- Takes up the play in a hand-cranked dovetail slide, and locks the slide when one screw is tightened.
- It lies between two parallel flanks at 60 degrees to the way face: the fixed male dovetail and the moving saddle's rail. The gap, square to the flanks, is 3.1 mm at most. The rail is 9 mm high and 124 mm long, open at both ends.
- Three M5 set screws with flat ends come through the rail, parallel to the way face, at mid-height. One is at the middle of the length, the others 52 mm to each side.
- The gib must travel with the saddle, with nothing else to hold it endways.
- Travel 148 mm, oiled, with chips about.
- 5,000 a year.

A gib has to spread three screw forces along a flank and stay where it is put. The gap suits 3 mm flat bar as it comes, so I saw mild steel to length and only bevel and dimple it.

It is 123 mm long, 0.5 mm short of the rail at each end, so it bears along the whole saddle without sticking out. The long edges are bevelled parallel to the way face, 8.8 mm apart, which leaves 0.1 mm above and below within the rail's height.

Each screw ends in a 5.2 mm dimple. The screws meet the sloping flank at an angle, so the dimple's floor is cut square to the screw: the flat end then seats on nearly all its area and doesn't slide down the slope. The dimples also carry the gib along with the saddle. They are 1 mm deep at the centre, which leaves about 1 mm of steel at the deepest edge.

The model, in OpenSCAD:

```openscad
// Long gib.

$fn = 96;

DOVE_ANGLE = 60;
GIB_T = 3;
GIB_W = 12;
GIB_H = 8.8;
LONG_GIB_L = 123;
GIB_PITCH = 52;
DIMPLE_D = 5.2;
DIMPLE_H = 1;
GIB_RUN = GIB_T / sin(DOVE_ANGLE);
length = LONG_GIB_L;
eps = 0.01;

module dimples() {
    for (x = [-GIB_PITCH, 0, GIB_PITCH])
        translate([x, 0, GIB_RUN / 2 - DIMPLE_H])
            cylinder(d = DIMPLE_D, h = GIB_W);
}

difference() {
    intersection() {
        rotate([DOVE_ANGLE - 90, 0, 0])
            cube([length, GIB_W, GIB_T], center = true);
        cube([length + 2 * eps, GIB_H, 2 * GIB_W], center = true);
    }
    dimples();
}
```
